- Joins a robot's forearm to its roll bearing and ring gear. The tool hose and cables pass through it and need a 50 mm way.
- Datum: x along the roll axis.
- Bearing inner ring: 100 mm bore, from x = 240 to 260. It must be clamped endways.
- Ring gear: 64 mm bore, end face at 240, eight 9 mm holes on an 82 mm circle.
- Forearm: face at 284, pilot bore 64 mm and 5 mm deep, eight M8 taps on the same circle.
- Lip seal for a 120 mm shaft, from 270 to 278.
- A thin tube, 55 mm outside, is bonded into the gear end and must stop at x = 250.
- Loads: at most 1,250 N m bending and 150 N m about the axis.
- 1,500 a year.

Bearing, gear, seal and forearm must all run true to one axis, so the spindle is turned from hollow bar: 42CrMo4 as sold at 30 HRC, which needs no heat treatment afterwards. It is painted with its seats masked.

One set of long screws clamps gear, bearing and spindle to the forearm. The 100 mm seat starts at x = 240.2, so a 0.2 mm gap stays open and the gear presses the bearing ring itself against the shoulder at 260.

The eight 9 mm holes lie midway between the 64 mm spigot and the bearing seat, 4.5 mm from each. Bending adds at most 4 × 1,250 / (8 × 0.082) = 7.6 kN to a screw.

Behind the shoulder the outside widens as a cone to 120 mm, which leads the seal's lip on. The bore steps from 55 to 50 mm at x = 250 and stops the tube.

CAD program (build123d, mm):

```python
"""J4 spindle. The brief's x, along the roll axis, is z here."""

import math
from collections import namedtuple
from build123d import *

DOWN = (0, 0, -1)
Holes = namedtuple("Holes", "points way d depth thread sink through reamed", defaults=(0, None, False, False))


def polar(radius, angle, centre=(0, 0)):
    return centre[0] + radius * math.cos(math.radians(angle)), centre[1] + radius * math.sin(math.radians(angle))


def circle(diameter, angles, centre=(0, 0), first=0):
    """Points on a bolt circle: so many, evenly spaced from the first angle, or at the angles listed."""
    angles = [first + k * 360 / angles for k in range(angles)] if isinstance(angles, int) else angles
    return [polar(diameter / 2, angle, centre) for angle in angles]


def on_z(z, points):
    return [(x, y, z) for x, y in points]


TAP_DRILL = {3: 2.5, 4: 3.3, 5: 4.2, 6: 5.0, 8: 6.8, 10: 8.5, 12: 10.2, 16: 14.0}
CLEAR = {3: 3.4, 4: 4.5, 5: 5.5, 6: 6.6, 8: 9, 10: 11, 12: 13.5, 16: 18, 20: 22}
LEAD_IN = 0.5
NIP = 0.2  # the gap that stays open beside a clamped bearing ring, so that the screws press the ring itself
J4_BEARING = (100, 150, 20)
J4_RACE = (240, 240 + J4_BEARING[2])
FOREARM_X = 284
J4_SPINDLE = [(27.5, 229.5), (31.98, 229.5), (31.98, J4_RACE[0] + NIP), (50, J4_RACE[0] + NIP), (50, J4_RACE[1]), (57.3, J4_RACE[1]), (60, 267.5), (60, FOREARM_X), (31.98, FOREARM_X), (31.98, 288), (25, 288), (25, 250), (27.5, 250)]
SPINDLE_SCREWS = circle(82, 8, first=22.5)
SPINDLE_HOLES = Holes(on_z(FOREARM_X, SPINDLE_SCREWS), DOWN, CLEAR[8], FOREARM_X - J4_RACE[0], through=True)


def at(point, way, turn=0):
    """The place whose z runs from point along way."""
    return Plane(point, (0, 1, 0) if way[0] else (1, 0, 0), way).location * Rot(0, 0, turn)


def outline(points, plane=Plane.XY):
    """A closed sketch through (u, v) corners; a third number rounds that corner."""
    flat = [p[:2] for p in points]
    if sum(a[0] * b[1] - a[1] * b[0] for a, b in zip(flat, flat[1:] + flat[:1])) < 0:
        flat.reverse()
    with BuildSketch(plane) as sketch:
        Polygon(*flat, align=None)
        for u, v, radius in (p for p in points if len(p) > 2):
            fillet(sketch.vertices().sort_by_distance((u, v, 0))[0], radius)
    return sketch.sketch


def broken(profile, size=LEAD_IN):
    """A turned outline with its square outside edges chamfered."""
    hand = sum(a[0] * b[1] - a[1] * b[0] for a, b in zip(profile, profile[1:] + profile[:1]))
    out = []
    for a, p, b in zip(profile[-1:] + profile, profile, profile[1:] + profile[:1]):
        before, after = Vector(*p) - Vector(*a), Vector(*b) - Vector(*p)
        if p[0] and before.cross(after).Z * hand > 0 and abs(before.dot(after)) < 1e-6 and min(before.length, after.length) > 2 * size:
            out += [tuple(Vector(*p) + way.normalized() * size)[:2] for way in (-before, after)]
        else:
            out.append(p)
    return out


def turn(profile, place=Location(), mode=Mode.ADD):
    """Revolves an outline (radius, height) about the z of a place."""
    revolve(outline(profile, Plane(place * Plane.XZ.location)), Axis.Z.located(place), mode=mode)


def turned(profile):
    with BuildPart() as body:
        turn(profile)
    return body.part


def drill(*patterns):
    """Cuts patterns of plain, sunk, reamed or tapped holes."""
    cutters = []
    for holes in patterns:
        radius = holes.d / 2
        core = TAP_DRILL[holes.d] / 2 if 0 < holes.thread < holes.depth else radius
        profile = [(0, -1), (radius, -1)]
        if holes.sink:
            rim, floor = holes.sink[0] / 2, holes.sink[1]
            profile = [(0, -1), (rim, -1), (rim, floor), (radius, floor or rim - radius)]
        if core < radius:
            profile += [(radius, holes.thread), (core, holes.thread)]
        end = holes.depth + holes.through
        cutter = turned([*profile, (core, end), (0, end + core * math.tan(math.radians(20)) * (not holes.through))])
        cutters += [at(point, holes.way, 7) * cutter for point in holes.points]
    add(cutters, mode=Mode.SUBTRACT, clean=False)


with BuildPart() as spindle:
    turn(broken(J4_SPINDLE))
    drill(SPINDLE_HOLES)

result = spindle.part
```
